Each check valve is joined to its pipes by two flexible sleeves, which makes 100,000 a year. One end of the sleeve takes a fixed plastic pipe, 48.26 mm outside; the other takes the valve's spigot, 25 mm long and tapering from 48.5 to 48.1 mm, up to a shoulder. A worm-drive clamp with a 12.7 mm band and a housing 14.3 mm wide, for 40 to 63 mm, tightens on each end and must stay on while loose. The joint has to hold water at 83 kPa, which pushes the pipe out with about 150 N, and the whole sleeve must be able to slide back onto 100 mm of clear pipe so that the valve can be lifted out.

The sleeve must be soft enough for a clamp to press it onto two slightly different diameters, so it is TPE. I mould it round two mandrels that meet in the middle of the bore, where nothing seals. The seam stays outside.

The bore is 48 mm, a light stretch on both pipe and spigot, and it has no stop, so the sleeve can slide back. At 88 mm long it fits on the clear pipe, and beyond the spigot it leaves 63 mm for the pipe.

Each end has a track 14.4 mm wide, 1.7 mm more than the band and 0.1 mm more than the clamp's housing, which sits in it too. A lip stands 1.3 mm above the track and keeps a loose clamp on. The wall is 5 mm at the barrel and 4.1 mm in the track, where the hoop stress is 0.083 × 24 / 4.1 = 0.5 MPa. Whether friction holds 150 N has to be tested. Both ends are alike, so it can't be fitted the wrong way round.

The part in FreeCAD (millimetres):

```python
"""Coupling."""

import FreeCAD as App
import Part
from FreeCAD import Vector

COUPLING_L, COUPLING_D, COUPLING_EDGE = 88, 58, 0.6
COUPLING_BORE = 48  # grips 1-1/2 inch Schedule 40 pipe, 48.26 outside
LIP_D, LIP_H = 58.8, 4.5
TRACK_D, TRACK_W = 56.2, 14.4
SEAM_W = 0.4
SEAM_H = 0.15

barrel = LIP_H + TRACK_W
end = [(COUPLING_BORE / 2, 0), (LIP_D / 2, 0), (LIP_D / 2, LIP_H), (TRACK_D / 2, LIP_H), (TRACK_D / 2, barrel), (COUPLING_D / 2, barrel)]
outline = [*end, *((r, COUPLING_L - z) for r, z in reversed(end)), end[0]]
profile = Part.Face(Part.makePolygon([Vector(r, 0, z) for r, z in outline]))
body = profile.revolve(Vector(0, 0, 0), Vector(0, 0, 1), 360)
edges = [
    e for e in body.Edges
    if isinstance(e.Curve, Part.Circle) and abs(e.Curve.Radius - TRACK_D / 2) > 0.1
]
body = body.makeFillet(COUPLING_EDGE, edges)

# seam on the lips and the barrel
seams = []
for d, z, height in (
    (LIP_D, LIP_H / 2, LIP_H),
    (COUPLING_D, COUPLING_L / 2, COUPLING_L - 2 * barrel),
    (LIP_D, COUPLING_L - LIP_H / 2, LIP_H),
):
    h = height - 2 * (COUPLING_EDGE + SEAM_H)
    for x in (d / 2, -d / 2):
        seams.append(Part.makeBox(2 * SEAM_H, SEAM_W, h, Vector(x - SEAM_H, -SEAM_W / 2, z - h / 2)))

result = body.multiFuse(seams).removeSplitter()
Part.show(result)
```
